Four of these brace the floor of a driverless carrier beside its two wheel wells. That makes 1,200 a year.

- Datum: top of the 3.4 mm steel floor tray on the carrier's centre line; x outward, z up, mm.
- An upright rib, welded to the tray, has its outer face at x 109. The load must reach it.
- Ahead of each well a 25 mm square post stands at x 146, against the piece's side, and brings up to 1.2 kN down.
- Behind each well a guide rod is screwed through the tray at x 170, 17 from the piece; its spring pulls with up to 150 N.
- A swinging arm passes above and comes down to z 24.
- A removable gate begins at x 240.
- Indoors, painted with the chassis after welding.

The post stands 37 mm out from the rib, so 1.2 kN gives 44 N m at the rib's face. The tray alone is too thin to carry that stiffly, so a bar is set on edge and welded to both.

It is a flat laser-cut blank of 3.04 mm S235, the same steel as its neighbours, so it welds and paints with them. At 18 mm high, and with a 60 mm strip of the tray as its foot, the bar has a section modulus of about 380 mm³ and sees 117 MPa. That is half the 235 MPa yield. The height leaves 6 mm under the swinging arm.

It runs from the rib to x 234, past both post and rod, and stops 6 mm short of the gate. Over the last 18 mm the top slopes down to half height, because no load is left to carry there. With no bends or holes, the same blank fits all four places.

The model, in OpenSCAD:

```openscad
// Stiffener. One lies on each side of a wheel well; they take the loads of guide rod and middle post to the ribs.
// It is drawn lying flat: x runs outward from the carrier's centre line, y is the height above the tray (the brief's z), and z is the thickness, half to each side.

$fn = 96;

FRAME = 3.04;
STIFFENER_H = 18;
STIFFENER_END_X = 234;
RIB_X = 106;

x0 = RIB_X + FRAME;
x1 = STIFFENER_END_X;

module stiffener() {
    linear_extrude(height = FRAME, center = true)
        polygon([
            [x0, 0],
            [x1, 0],
            [x1, STIFFENER_H / 2],
            [x1 - STIFFENER_H, STIFFENER_H],
            [x0, STIFFENER_H]
        ]);
}

stiffener();
```
